Design the seat that ties a robot's upright torso to its welded steel cart frame. Ten a year.

Take the middle of the torso's foot as datum. The foot has four M8 screws on an 80 mm square. They come from above through 8 mm of other parts and reach 8 mm into the seat. The seat's top must lie flush with the top of the frame.

The frame offers three steel tubes, each 25 mm high with its top at that level. Two run fore and aft, with inner faces 96 mm to the left and right of the datum. One runs across, with its rear face 50 mm ahead. Behind, keep clear of a 30 mm cable hole centred 80 mm back. Below, a 4 mm motor plate is welded to each side tube's inner face, from 49 mm ahead of the datum to 19 mm behind it, with its top edge 10 mm below the top of the frame.

Someone pushing the torso's shoulders puts 70 N m on the foot, fore and aft. The seat is out of sight, indoors, and is painted with the frame.

The foot needs threads in something that spreads 70 N m into three tubes. A flat plate welded to all three does it, in S235 like the frame.

It is 192 x 105 x 8 mm, so it fills the gap between the side tubes, meets the cross tube in front and ends 55 mm behind the datum, clear of the cable hole. Laser cutting gives the outline and a 52 mm middle opening. The four M8 holes are drilled and tapped. The seat's underside clears the motor plates by 2 mm, too little for a weld from below, so there the seat is welded from above, in the groove beside the tubes' rounded edges, and ground flush.

The thickness comes from threads and bending. Eight millimetres is one screw diameter of thread. The moment pulls on two screws with 70 / 0.08 / 2 = 440 N each. They stand 56 mm from the side welds, which makes 24.5 N m in the plate. Behind the opening the strip is 29 mm wide: 24,500 / (29 x 8² / 6) = 79 MPa, a third of the steel's yield.

CAD program (CadQuery, mm):

```python
"""Spine seat, with four M8 threads. The origin is under the middle of the torso's foot, on the seat's underside; the front is at -y."""

import cadquery as cq

PLATE_T = 4
MOTOR_PLATE_X = 92
TUBE = 25
FRAME_FRONT = -260
INNER_X = MOTOR_PLATE_X + PLATE_T + TUBE / 2
SEAT_T, SEAT_BACK = 8, -130
FOOT_Y = -185
FOOT_HOLES = 80

front, back = FRAME_FRONT + TUBE - FOOT_Y, SEAT_BACK - FOOT_Y

result = (
    cq.Workplane("XY")
    .center(0, (front + back) / 2)
    .rect(2 * INNER_X - TUBE, back - front)
    .extrude(SEAT_T)
    .edges("|Z")
    .fillet(3)
    .faces(">Z")
    .workplane(origin=(0, 0, SEAT_T))
    .hole(2 * 26)
    .rarray(FOOT_HOLES, FOOT_HOLES, 2, 2)
    .hole(2 * 4)
)
```
